One end of a levelling rod on a palletizing robot swings on a fixed iron ear, and this pin joins the two. All distances run outward from the ear's outer face. The ear is 53 mm thick behind that face and bored Ø50 right through, with a 1 mm chamfer at the outer face. The rod's eye spans 4 to 68 mm and holds a lip seal for a Ø50 shaft at 4 to 11 mm, then two tapered roller bearings 32008 (40 × 68 × 19) at 12 to 31 and 43 to 62 mm. A KM8 locknut (M40 × 1.5, 9 mm thick), set with thread lock, draws their inner rings together, under a cap that leaves room up to 76 mm. The rod loads the pin across its axis with 7 kN steadily and 14 kN in a hard stop, while the eye swings through 125°. We need 150 a year.

The pin overhangs from the ear, so it must sit there without any play. I make its shank Ø50.07 and press it 50 mm deep into the Ø50 bore. A Ø58 collar, 3 mm thick, stops it on the ear's face and stays 1 mm clear of the eye.

Next comes a Ø50 length for the seal, ending in the shoulder for the inner bearing at 12 mm. The bearing seat is Ø40.03 and ends 1 mm short of the outer bearing's face, so the locknut pushes on the bearing and not on the pin. The thread runs to 73 mm, inside the cap.

Bending is worst at that shoulder: 14 kN × 25 mm / 6283 mm³ = 56 MPa. That leaves out the notch: a sharp corner there would raise the stress four times or more, and could crack in hardening. I give it a 0.8 mm radius, which holds the peak to about 2.7 × 56 = 151 MPa; quenched and tempered 42CrMo4 this thick yields at 650 MPa. The two corners beside the collar, at the shank and at the seal's length, get the same radius. The 1 mm chamfers on the bearing and the ear's bore clear it, and on the seal's side it ends at 3.8 mm, short of the seal at 4 mm. The 42CrMo4 is turned and threaded, hardened for the seal's lip and the fits, then ground on the shank, seal track and bearing seat.

CAD program (CadQuery, mm):

```python
"""Ear pin. z points outward; z = 0 is the outer face of the rod's eye, so the ear's outer face is at z = -68."""

import cadquery as cq

DRIVEN = 0.07
CORNER_R = 0.8  # in the pin's inner corners; the bearing and the ear's bore have chamfers of 1
SHAFT_FIT = 0.03
ROD_BEARING_BORE, ROD_BEARING_WIDTH = 40, 19  # tapered roller bearing 32008
EYE_SEAL_BORE = 50
ROD_NUT_WIDTH = 9
SPIGOT = 6
HOST, EYE_GAP, EYE = 56, 4, 64  # widths across a levelling rod's pivot: room for the pin's seat (the ear fills 53 of it), gap, rod's eye
PIN_SEAT = 50
ROD_SPACER = 12

EYE_DEPTH = SPIGOT + 2 * ROD_BEARING_WIDTH + ROD_SPACER
PIN_END = -EYE - EYE_GAP - HOST
PIN_THREAD = (-SPIGOT - 1, ROD_NUT_WIDTH - SPIGOT + 2)

# (diameter, z) along the lathe section
EAR_PIN = [
    (0, PIN_END + 6),
    (PIN_SEAT + DRIVEN, PIN_END + 6),
    (PIN_SEAT + DRIVEN, PIN_END + HOST),
    (58, PIN_END + HOST),
    (58, -EYE - 1),
    (EYE_SEAL_BORE, -EYE - 1),
    (EYE_SEAL_BORE, -EYE_DEPTH),
    # the bearing's seat from its shoulder on, and the thread for the locknut
    (ROD_BEARING_BORE + SHAFT_FIT, -EYE_DEPTH),
    (ROD_BEARING_BORE + SHAFT_FIT, PIN_THREAD[0]),
    (ROD_BEARING_BORE, PIN_THREAD[0]),
    (ROD_BEARING_BORE, PIN_THREAD[1]),
    (0, PIN_THREAD[1]),
]


def rims(pin, *corners):
    """The pin's round edges at the given corners of its section."""
    places = [EAR_PIN[k] for k in corners]
    return pin.edges("%CIRCLE").filter(
        lambda e: any(abs(e.radius() - d / 2) < 0.01 and abs(e.Center().z - z) < 0.01 for d, z in places)
    )


def make_ear_pin():
    pin = (
        cq.Workplane("XZ")
        .polyline([(d / 2, z) for d, z in EAR_PIN])
        .close()
        .revolve(360, (0, 0), (0, 1))
    )
    pin = rims(pin, 1, 6).chamfer(1)
    pin = rims(pin, 10).chamfer(1.2)
    # shank and collar, collar and seal's length, bearing's shoulder
    return rims(pin, 2, 5, 7).fillet(CORNER_R)


result = make_ear_pin()
```
